We need the bottom skin for a drone's starboard outer wing. It is the base on which spar, ribs, foam and servo frame are bonded, and the servo is serviced through it.

All positions are outboard from the root and aft from the root's leading edge. Length 1,582 mm; chord 305 mm at the root and 183 at the tip; the leading edge sweeps back 37 mm. The underside is flat behind the first 16% of chord. Ahead of that it curves up to the upper skin's edge, 9.4 mm high at the root and 6 mm at the tip.

The servo's cover plate is 132 × 115 mm with 5 mm corners, centred 273 out and 153.5 aft, and must lift off downward. The aileron occupies 252 to 939 mm out; its hinge line starts 241 aft at the root and runs 2.15° forward. The wing's rear web, 3 mm thick, stands on this skin along that line, with its rear face 3 mm ahead of it. Expect 0.6 kPa of air load, wet grass and stones. Yearly need: 100.

Stones and wet grass call for a tough, waterproof sheet, and the rolled nose calls for forming. Polycarbonate, vacuum-formed to 0.8 mm and then routed, gives both from one inexpensive pattern. The flat rear part also lies steady on a bench while the wing's inside is bonded to it.

The servo opening is 134 × 117 mm with 6 mm corners: 1 mm clear all round the cover, so paint and temperature do not jam it. The cover's screws bite into the frame behind, so this thin skin needs no screw holes.

The aileron's bay is cut through the trailing edge, parallel to the hinge line. It starts 2 mm ahead of that line and leaves 2 mm at either end of the aileron. Between the servo opening and the bay a band of skin remains for the rear web to be bonded to. Both ends of the skin stop 0.1 mm short for the end ribs' glue.

The part in build123d (millimetres):

```python
"""Starboard lower skin.

It is drawn as the port one and mirrored at the end, so outboard is -x; y runs aft from the root's leading edge, z up from the flat underside.
"""

import math
from dataclasses import dataclass
from functools import cache
from build123d import *

PORT, STARBOARD = UPPER, LOWER = SIDES = (1, -1)
BOND = 0.1
CLEAR = {2: 2.4, 2.2: 2.6, 2.5: 2.9, 2.9: 3.3, 3: 3.4, 4: 4.5, 5: 5.5, 6: 6.6}  # clearance holes, ISO 273 medium
WING_FOIL = (((0, 0.028), (0, 0.075), (0.08, 0.125), (0.3, 0.13), (0.55, 0.1044), (0.75, 0.058)),
             ((0, 0.028), (0, 0.004), (0.06, 0), (0.16, 0)))  # flat-bottomed, 12% thick


@dataclass(frozen=True)
class Panel:
    """A straight-tapered flying surface along x, with its hinge line, control surface and servo hatch."""
    foil: tuple
    start: float
    end: float
    chords: tuple  # at x = 0 and at the end
    sweep: float  # of the leading edge at the end, mm
    skin: float
    level: float  # height of the trailing edge's middle
    hinge: tuple = (241, 0, 0)  # y at x = 0, z, sweep in degrees
    horn: float = 0  # x of the pushrod
    flap: tuple = ()  # ends of the control surface, along the hinge from the pushrod
    knuckles: tuple = ()  # likewise
    hatch: tuple = ()  # x, y, width, length

    def edge(self, x):
        return self.sweep * x / self.end

    def chord(self, x):
        return self.chords[0] + (self.chords[1] - self.chords[0]) * x / self.end

    def trailing(self, x):
        return self.edge(x) + self.chord(x)

    def hinge_y(self, x):
        return self.hinge[0] + x * math.tan(math.radians(self.hinge[2]))

    def hinge_frame(self, side=PORT):
        return Pos(side * self.horn, self.hinge_y(self.horn), self.hinge[1]) * Rot(0, 0, side * self.hinge[2])

    def nose(self, x, face, depth, t):
        """The point (y, z) at t of the curved part, that deep under the surface."""
        c = self.chord(x)
        points = [complex(self.edge(x) + u * c, self.level + h * c + face * (self.skin + BOND / 2) * (k > 0))
                  for k, (u, h) in enumerate(self.foil[face < 0])]
        while len(points) > 2:
            points = [a + (b - a) * t for a, b in zip(points, points[1:])]
        way = points[1] - points[0]
        point = points[0] + way * t - 1j * face * depth * way / abs(way)
        return point.real, point.imag

    def height(self, x, y, face, depth=0):
        y0, z0 = self.nose(x, face, depth, 1)
        if y >= y0:
            z1 = self.level + face * (self.skin + BOND / 2 - depth)
            return z0 + (z1 - z0) * (y - y0) / (self.trailing(x) - y0)
        low, high = 0, 1
        for _ in range(30):
            t = (low + high) / 2
            low, high = (t, high) if self.nose(x, face, depth, t)[0] < y else (low, t)
        return self.nose(x, face, depth, t)[1]

    def inside(self, x, y, face):
        """Where a piece ends that is bonded to the skin."""
        return self.height(x, y, face, self.skin + BOND)


JOINT_X = 845
CENTRE = Panel(WING_FOIL, -JOINT_X, JOINT_X, (305, 305), 0, 0.8, 0.85)
OUTER = Panel(WING_FOIL, 0, 1582, (305, 183), 37, 0.8, 0.85, (241, 7, -2.15), 293, (-41, 646), (25, 310, 595), (273, 153.5, 134, 117))
SPAR_Y = 80
DUCT = (190, 13)  # hole for the signal wires in the ribs: y, diameter
JOINER_LOCK = 188
WING_BOLTS, WING_DOWEL_X, DOWEL_D = (60, 248), 32, 8
BOLT_SLEEVE = (12, 2.5)
WING_PORT = (0, 150, 84, 110)  # cable opening over the pod: x, y, width, length
HARDPOINT_Y = (63.8, 248.1)
FLAP_GAP = 2
HATCH_R = 6
BOOM_X = 787
BOOM_CABLE_Y = 150
BOOM_SLOT = (15, 56)
MOUNT_BOLTS = (-22, 29)
MOUNT_SLEEVE = (7, 0.9)
PROBE_X = 260
BLISTER_X = 715
BLISTER_Y = 128
BLISTER_PORT = (BLISTER_X, 140, 58, 54)
BLISTER_SCREWS, PROBE_SCREWS = ((-70, -62), (-30, -62), (0, 48)), ((0, 215), (0, 262))
FAIRING_SCREWS = [*((side * (BLISTER_X + x), BLISTER_Y + y) for side in SIDES for x, y in BLISTER_SCREWS), *((PROBE_X + x, y) for x, y in PROBE_SCREWS)]


def window(x, y, width, length, radius=8, mode=Mode.ADD):
    with Locations((x, y)):
        RectangleRounded(width, length, radius, mode=mode)


def circles(points, d, mode=Mode.ADD):
    with Locations(*points):
        Circle(d / 2, mode=mode)


def foil_wire(panel, x, first, second, until=None):
    """A closed section between two lines (face, depth): forward along the first, and aft along the second."""
    until, edges = until or panel.trailing(x), []
    for way, (face, depth) in ((-1, first), (1, second)):
        curve = [Vector(x, *panel.nose(x, face, depth, k / 16)) for k in range(17)]
        straight = [curve[-1], Vector(x, until, panel.height(x, until, face, depth))]
        edges += [Edge.make_spline(curve[::way], parameters=list(range(17))), Edge.make_line(*straight[::way])][::way]
    if (edges[1] @ 1 - edges[2] @ 0).length > 1e-6:
        edges.insert(2, Edge.make_line(edges[1] @ 1, edges[2] @ 0))
    return Wire([*edges, Edge.make_line(edges[-1] @ 1, edges[0] @ 0)])


def foil_layer(panel, face, outer, inner, ends=None):
    """What lies between two depths under one surface."""
    return Solid.make_loft([foil_wire(panel, x, (face, outer), (face, inner)) for x in ends or (panel.start, panel.end)], True)


def skin_openings(panel, face):
    """What is routed out of a skin, seen from above."""
    with BuildSketch() as openings:
        if panel is CENTRE:
            circles([(0, y) for y in WING_BOLTS], BOLT_SLEEVE[0] + 0.5)
        if panel is CENTRE and face == UPPER:
            circles([(side * (JOINT_X - JOINER_LOCK), SPAR_Y) for side in SIDES], 9)
        elif panel is CENTRE:
            window(*WING_PORT)
            circles([(PROBE_X, DUCT[0])], 16)
            circles(FAIRING_SCREWS, CLEAR[3])
            for side in SIDES:
                window(side * BLISTER_PORT[0], *BLISTER_PORT[1:], 20)
                window(side * BOOM_X, BOOM_CABLE_Y, 26, BOOM_SLOT[1])
                circles([(side * WING_DOWEL_X, WING_BOLTS[0])], DOWEL_D + 0.5)
                circles([(side * (BOOM_X + x), y) for x in (0, *MOUNT_BOLTS) for y in HARDPOINT_Y], MOUNT_SLEEVE[0] + 0.5)
        else:
            with Locations(Pos(0, 0, -panel.hinge[1]) * panel.hinge_frame()):
                window(sum(panel.flap) / 2, 50 - FLAP_GAP, panel.flap[1] - panel.flap[0] + 2 * FLAP_GAP, 100, 2.2)
            if face == LOWER:
                window(*panel.hatch, HATCH_R)
    return openings.sketch


@cache
def skin(panel, face):
    with BuildPart() as piece:
        add(foil_layer(panel, face, 0, panel.skin, (panel.start + BOND, panel.end - BOND)))
        extrude(skin_openings(panel, face), 50, both=True, mode=Mode.SUBTRACT)
    return piece.part


piece = skin(OUTER, LOWER)

with BuildPart() as twin:
    add(piece)
    mirror(about=Plane.YZ, mode=Mode.REPLACE)

result = twin.part
```
